A thin steel cup must be clamped to the output flange of a gearbox without stressing the diaphragm round its boss. This part does the clamping from inside the cup. Heights are in mm from its clamping face, positive toward the motor.

- Cup boss: 23 across, 2.4 thick, bore 11 H7. The diaphragm starts at its edge.
- Flange: bore 11 H7, in line, from -2.4 forward. Cup and flange must share a centre within a few hundredths.
- A rubber cap is pressed into that bore from the far side and must stop at -4.4.
- Six M4 screws on 17, from 30°, heads 7 across, each pulling 5.6 kN.
- Four 2 mm pins on 15, at 60°, 120°, 240° and 300°, stand out to 1.6. They are slotted spring pins, 2.3 to 2.4 across when free, and are pressed into cup and flange through this part.
- Turning parts behind: a screw head 5.5 across on the axis, from 4.9, and a washer 14 across, from 7.9.
- Grease all round; 1,500 a year.

One round plate spreads six screw forces over the boss and does the centring as well. The screw heads reach 24 mm diameter, so the plate is 24 mm across. That is wider than the boss, so its edge is rounded by 0.6 mm. The flat then ends at 22.8 mm, inside the boss, and never presses on the diaphragm.

C45 is enough: a head bears on about 21 mm² between its 4.5 mm hole and the pin holes, or 5,600/21 = 267 MPa.

The 10.99 mm spigot is 4.4 mm long. It passes the boss, enters the flange by 2 mm, and its end is the stop for the rubber cap. Spigot and clamping face are turned in one chucking, so they are square to each other. The pins locate the cup, and the plate must not argue with its own spigot, so its pin holes have to clear them. A free pin is up to 2.4 mm across, and a 2.3 mm hole would grip it by up to 0.1 mm on its way in. The holes are therefore 2.5 mm, which leaves 0.75 mm of wall to the screw holes.

The model, in CadQuery:

```python
"""Pressing plate. Clamps the cup's boss; its spigot centres the cup on the flange and stops the bore cap. Origin: the clamping face"""

import math
import cadquery as cq

EDGE = 0.3  # broken edges and lead-ins
SEAM = 0.2  # chamfer at seams and on small edges
CENTRE_PLAY = 0.01  # h6 in H7: comes off the spigot, which enters the bores of cup and flange
CLEARANCE = {3: 3.4, 4: 4.5}
PIN_D = 2
PIN_PLAY = 0.5  # added to the pin's nominal size for its hole in the plate; a free spring pin is up to 0.4 larger
OUTPUT_BORE = 11
CUP_CIRCLE = 17
CUP_SCREWS = 6
CUP_SCREW_ANGLE = 180 / CUP_SCREWS
CUP_PIN_CIRCLE, CUP_PIN_ANGLES = 15, (60, 120, 240, 300)
PLATE_D, PLATE_THICK, PLATE_ROUND, PLATE_SPIGOT, PLATE_BORE = 24, 2.5, 0.6, 4.4, 7


def polar(diameter, angle):
    return diameter / 2 * math.cos(math.radians(angle)), diameter / 2 * math.sin(math.radians(angle))


def bolt_circle(diameter, count, start=0):
    return [polar(diameter, start + 360 * k / count) for k in range(count)]


CUP_SPOTS = bolt_circle(CUP_CIRCLE, CUP_SCREWS, CUP_SCREW_ANGLE)
CUP_PIN_SPOTS = [polar(CUP_PIN_CIRCLE, angle) for angle in CUP_PIN_ANGLES]


spigot_d = OUTPUT_BORE - CENTRE_PLAY
plate = (
    cq.Workplane("XY")
    .circle(PLATE_D / 2)
    .extrude(PLATE_THICK)
    .faces("<Z").edges().fillet(PLATE_ROUND)
    .faces(">Z").edges().chamfer(SEAM)
)
plate = plate.faces("<Z").workplane().circle(spigot_d / 2).extrude(PLATE_SPIGOT)
plate = plate.faces(">Z").workplane().hole(PLATE_BORE)
plate = (
    plate
    .faces("<Z").edges().chamfer(EDGE)
    .faces(">Z").edges(cq.selectors.RadiusNthSelector(0)).chamfer(EDGE)
)
plate = plate.faces(">Z").workplane(origin=(0, 0, 0)).pushPoints(CUP_SPOTS).hole(CLEARANCE[4])
plate = plate.faces(">Z").workplane(origin=(0, 0, 0)).pushPoints(CUP_PIN_SPOTS).hole(PIN_D + PIN_PLAY)

result = plate
```
